At each end of a camera track stands a rope station. This is the wall between station and rails; 24 a year, outdoors.

Heights are from the ground, distances from the centreline. The wall stands on a base plate whose top is at 10 mm, with 6.6 mm holes at 150. Behind it, two upright cheeks, 20 mm thick, have M8 threads at 60, at heights 50 and 270. Their tops are at 310, and a flat guard lies on them and on the wall. The rails end at 170, height 142, each with an M10 thread.

An 8 mm rope passes at 92 and at about 151, where its slope varies by a few millimetres. No finger may fit beside it. Two buffers, 45 mm across, pass through at 100, height 189. Their flanges lie on the track side, with 6.6 mm holes 30 mm either side. An M18 × 1 sensor sits at 95, height 236.

In a crash each buffer pushes the wall away from the track with 13 kN. The station is anchored to the ground, but size the wall as if the rails alone held it.

The crash sets the thickness. Each buffer pushes 70 mm inboard of the rail that holds the wall, which makes 13,000 × 0.07 = 910 N m. Between the holes for buffer and sensor and the edges, about 215 mm of height remains. At 12 mm thick that gives roughly 175 MPa, within 6061-T6. At 8 mm it would be about 400 MPa, and the wall would bend.

The plate is 390 mm wide at the foot, to reach the rails, and narrows to 160 mm at the top, where only the cheeks need it. It is laser-cut, its edges are broken on a router, and threads and small holes follow in a jig. Then it is anodised.

The rope gets an 11 mm hole below and a 15 mm one above, so at most a few millimetres stay open beside it. Buffer screws and sensor thread straight into the plate. Two M6 threads in the bottom edge take the base screws, so no brackets are needed.

The part in OpenSCAD (millimetres):

```openscad
// End plate.

$fn = 96;

GAUGE = 340;
RAIL_Z = 142;
ROPE_D = 8;
ROPE_Z = 150;
RETURN_Z = 92;
BASE_T = 10;
END_T = 12;
STATION_W = 400;
STATION_TOP = 310;
CHEEK_IN = 50;
CHEEK_T = 20;
CHEEK_Y = CHEEK_IN + CHEEK_T / 2;
CHEEK_OUT = CHEEK_IN + CHEEK_T;
CHEEK_SCREW_ZS = [50, 270];
BASE_SCREW_Y = 150;
BASE_SCREW_DEPTH = 17;
BUFFER_Y = 100;
BUFFER_Z = 189;
BUFFER_D = 45;
BUFFER_EARS = 60;
SENSOR_Y = 95;
SENSOR_Z = 236;
SENSOR_D = 18;
M6 = 6;
M6_PITCH = 1;
M8_CLEAR = 9;
M10_CLEAR = 11;
SIDES = [-1, 1];
eps = 0.01;

// Points of the arc that rounds corner p, between a and b, of a convex
// counterclockwise polygon.
function corner(a, p, b, r, steps = 16) =
    let (
        from = atan2(p[1] - a[1], p[0] - a[0]),
        to = atan2(b[1] - p[1], b[0] - p[0]),
        turn = (to - from + 360) % 360,
        t = r * tan(turn / 2),
        c = [p[0] - t * cos(from) - r * sin(from),
             p[1] - t * sin(from) + r * cos(from)]
    )
    r == 0 ? [[p[0], p[1]]]
           : [for (i = [0:steps])
                 let (w = from - 90 + turn * i / steps)
                 c + r * [cos(w), sin(w)]];

// A polygon through (u, v, corner radius).
module outline(points) {
    n = len(points);
    polygon([for (i = [0:n - 1])
        each corner(points[(i + n - 1) % n], points[i], points[(i + 1) % n], points[i][2])]);
}

module hole(y, z, d) {
    translate([y, z]) circle(d = d);
}

// A blind thread is drilled three pitches deeper.
module tapped(m, pitch, depth) {
    translate([0, 0, -eps]) {
        cylinder(d = m, h = depth + eps);
        cylinder(d = m - pitch, h = depth + 3 * pitch + eps);
    }
}

// The plate seen along x, drawn in y-z.
module profile() {
    half = [
        [STATION_W / 2 - 5, BASE_T, 0],
        [STATION_W / 2 - 5, 175, 15],
        [CHEEK_OUT + 10, STATION_TOP, 10]
    ];
    difference() {
        outline(concat(half, [for (i = [2:-1:0]) [-half[i][0], half[i][1], half[i][2]]]));
        hole(0, RETURN_Z, ROPE_D + 3);
        hole(0, ROPE_Z + 1, ROPE_D + 7);  // the rope slopes as the dolly nears; no finger fits beside it
        for (side = SIDES) {
            hole(side * GAUGE / 2, RAIL_Z, M10_CLEAR);
            for (z = CHEEK_SCREW_ZS) hole(side * CHEEK_Y, z, M8_CLEAR);
            hole(side * BUFFER_Y, BUFFER_Z, BUFFER_D + 0.6);
            for (ear = SIDES) hole(side * BUFFER_Y + ear * BUFFER_EARS / 2, BUFFER_Z, M6);
        }
        hole(SENSOR_Y, SENSOR_Z, SENSOR_D);
    }
}

module end_plate() {
    difference() {
        rotate([90, 0, 90]) linear_extrude(END_T) profile();
        for (side = SIDES)
            translate([END_T / 2, side * BASE_SCREW_Y, BASE_T])
                tapped(M6, M6_PITCH, BASE_SCREW_DEPTH);
    }
}

end_plate();
```
